For safety in dim corridors a robot throws blue light on the floor around its base. An LED strip, 6 mm wide and 2 mm high, is stuck under the base plate on a 233.5 mm radius. It needs a cover that spreads the light and shields the strip from mops and dirt below.

1. Two equal covers share the circle, so 4,000 are needed a year.
2. The plate's underside is 40 mm above the floor. For each cover it has M4 threads at 221 mm radius, at −54°, 0° and 54° from the cover's middle.
3. At the rear, a switch case 44 mm wide stands in the circle and must stay clear.
4. The bumper's lower edge, 32 mm up, can be pushed in to 240 mm from the axis.
5. Stay at least 15 mm above the floor, for door sills.

The cover is a curved trough in diffusing acrylic, injection moulded with 2.5 mm walls and open toward the plate. Its cavity is 7.8 mm wide at the top, which leaves at least 0.8 mm on each side of the LED strip.

It hangs 20 mm below the plate, so it ends 20 mm above the floor. From the strip's face the light has 15.5 mm to spread before it meets the trough's floor, and it leaves through the bottom and sides. Both sides lean by 0.8 mm over the height, which frees the part from the mould and keeps the outer wall inside the bumper's reach.

Each cover spans 173.6° rather than a full half circle. Set nearly end to end at the front, the two leave a gap of about 12° at the rear, some 49 mm wide, for the switch case. The trough's ends are open, so a hard splash from the side can enter there.

Three ears on the inner side take M4 screws from below, where nothing else is in the way.

The model, in FreeCAD:

```python
"""Glow diffuser."""

import FreeCAD as App
import Part
from FreeCAD import Vector

THIN_WALL = 2.5
CLEAR = {3: 3.4, 4: 4.5, 5: 5.5, 6: 6.6}  # ISO 273 medium
BASE_Z = 40
GLOW_RADII, GLOW_Z, GLOW_ARC, GLOW_EAR_R, GLOW_EARS = (227, 240), 20, 173.6, 221, (-54, 0, 54)

ORIGIN = Vector(0, 0, 0)
AXIS_Z = Vector(0, 0, 1)


def turned(points, arc=360, start=0):
    """A profile of (radius, height) points, revolved about Z."""
    wire = Part.makePolygon([Vector(r, 0, z) for r, z in [*points, points[0]]])
    return Part.Face(wire).revolve(ORIGIN, AXIS_Z, arc).rotated(ORIGIN, AXIS_Z, start)


def glow_form(inset):
    inner, outer = GLOW_RADII
    section = [(inner + inset + 0.8, GLOW_Z + inset), (outer - inset - 0.8, GLOW_Z + inset), (outer - inset, BASE_Z + inset), (inner + inset, BASE_Z + inset)]
    return turned(section, GLOW_ARC + inset, -(GLOW_ARC + inset) / 2)


# ears
ear_z = BASE_Z - THIN_WALL
ear = Part.makeBox(18, 12, THIN_WALL, Vector(GLOW_EAR_R + 3 - 18 / 2, -12 / 2, ear_z))
ear = ear.makeFillet(3, [e for e in ear.Edges if abs(e.BoundBox.ZLength - THIN_WALL) < 0.01])
ear = ear.cut(Part.makeCylinder(CLEAR[4] / 2, THIN_WALL + 2, Vector(GLOW_EAR_R, 0, ear_z - 1)))
ears = [ear.rotated(ORIGIN, AXIS_Z, a) for a in GLOW_EARS]

part = glow_form(0).multiFuse(ears).removeSplitter()
part = part.cut(glow_form(THIN_WALL)).removeSplitter()

result = part
Part.show(result)
```
